Cable gland nut for a servo motor's power lead, 50,000 a year. It squeezes a rubber sleeve onto the lead, to IP65, at up to 110 °C. Fitters start it by hand and tighten it with a spanner.

Zero is the nut's open end when tight, counting outward along the lead. A brass neck with an M10 x 0.75 thread reaches in to 5.4. The sleeve lies beyond it: 9.2 outside, 3.9 long when free and 3.0 when squeezed, with a cone at its outer end from 9.2 at 7.6 to 7.5 at 8.4. The lead's jacket is 7 across.

The motor's flat side runs along the nut, 7.2 from its axis, and the nut must turn past it. Behind zero there is 0.4 before the cover.

The flat side at 7.2 sets the outside. A hexagon of 12 across flats, with 0.3 corner radii, reaches 6.9 and just turns; one of 13 would reach 7.5 and jam.

The nut is moulded in PA6-GF30 V0. The mould parts at the hexagon's shoulder, and the sides lean 0.8° away from it both ways. The thread is tapped afterwards, 6 deep, so the mould's core pulls straight out.

The skirt is 13 across with 48 ribs for the fingers. Between thread and flutes at least 1.2 of wall is left. The hexagon is 2.7 long, at the outer end where a spanner reaches it.

Inside, the 9.2 bore ends in a cone with the sleeve's slope, from 7.6 to 8.4. The mouth is 7.5, which gives the jacket 0.25 all round. A short round lip finishes the nut at 10.1.

The model, in build123d:

```python
"""Power gland nut."""

import math
from build123d import *

GLAND_THREAD = 10
POWER_LEAD_D = 7
NUT_D, NUT_L, NUT_RIBS, NUT_FLUTE = 13, 9.4, 48, 0.2
NUT_AF, NUT_HEX_L, NUT_CORNER_R, NUT_EDGE = 12, 2.7, 0.3, 0.2  # the hexagon's corners stand proud of the ribs
NUT_BORE, NUT_BORE_L, NUT_TAP_L, NUT_CONE_L = 9.2, 7.6, 6, 8.4
NUT_DRAFT = 0.8
LIP_T, LIP_L, LIP_PLAY = 0.9, 0.7, 0.25  # the nut's round lip, about the jacket
UP = (Align.CENTER, Align.CENTER, Align.MIN)


def tan(angle):
    return math.tan(math.radians(angle))


def section(*points):
    """A half section through the axis, from (radius, z) corners; a third number rounds that corner."""
    with BuildSketch(Plane.XZ) as half:
        with BuildLine():
            Polyline(*[p[:2] for p in points], close=True)
        make_face()
        for p in points:
            if len(p) > 2:
                fillet(half.vertices().sort_by_distance(p[:2])[0], p[2])
    return half.sketch


def drafted(sketch, height, angle):
    """A prism that rises from a level sketch, with its sides leaning in by the draft."""
    with BuildPart() as prism:
        extrude(sketch, amount=height, dir=(0, 0, 1))
        draft(prism.faces().sort_by(Axis.Z)[1:-1], Plane.XY.offset(sketch.center().Z), angle)
    return prism.part


def gland_cone(cable):
    """Where the nut bears on the sleeve, as (radius, z) from the nut's open end."""
    return [(NUT_BORE / 2, NUT_BORE_L), (cable / 2 + LIP_PLAY, NUT_CONE_L)]


def gland_nut_blank(cable):
    """The nut before it is tapped; its sides lean away from the hexagon's shoulder."""
    shoulder, mouth = NUT_L - NUT_HEX_L, cable / 2 + LIP_PLAY
    with BuildPart() as nut:
        with BuildSketch(Plane.XY.offset(shoulder), mode=Mode.PRIVATE) as hexagon:
            RegularPolygon(NUT_AF / 2, 6, major_radius=False)
            fillet(hexagon.vertices(), NUT_CORNER_R)
        add(drafted(hexagon.sketch, NUT_HEX_L, NUT_DRAFT))
        fillet(nut.edges().group_by(Axis.Z)[-1], NUT_EDGE)
        # ribbed skirt
        with BuildPart():
            Cone(NUT_D / 2 - shoulder * tan(NUT_DRAFT), NUT_D / 2, shoulder, align=UP)
            with PolarLocations(NUT_D / 2, NUT_RIBS, 180 / NUT_RIBS):
                with Locations(Location((0, 0, shoulder), (0, NUT_DRAFT, 45))):
                    Box(NUT_FLUTE * math.sqrt(2), NUT_FLUTE * math.sqrt(2), 3 * shoulder, mode=Mode.SUBTRACT)
        revolve(section((0, NUT_L), (mouth + LIP_T, NUT_L), (mouth + LIP_T, NUT_L + LIP_L, 2 * NUT_EDGE), (0, NUT_L + LIP_L)))
        revolve(section((0, 0), (NUT_BORE / 2 + NUT_BORE_L * tan(NUT_DRAFT), 0), *gland_cone(cable), (mouth, NUT_L + LIP_L), (0, NUT_L + LIP_L)), mode=Mode.SUBTRACT)
    return nut.part


cable = POWER_LEAD_D

with BuildPart() as nut:
    add(gland_nut_blank(cable))
    Cylinder(GLAND_THREAD / 2, NUT_TAP_L, align=UP, mode=Mode.SUBTRACT)

result = nut.part
```
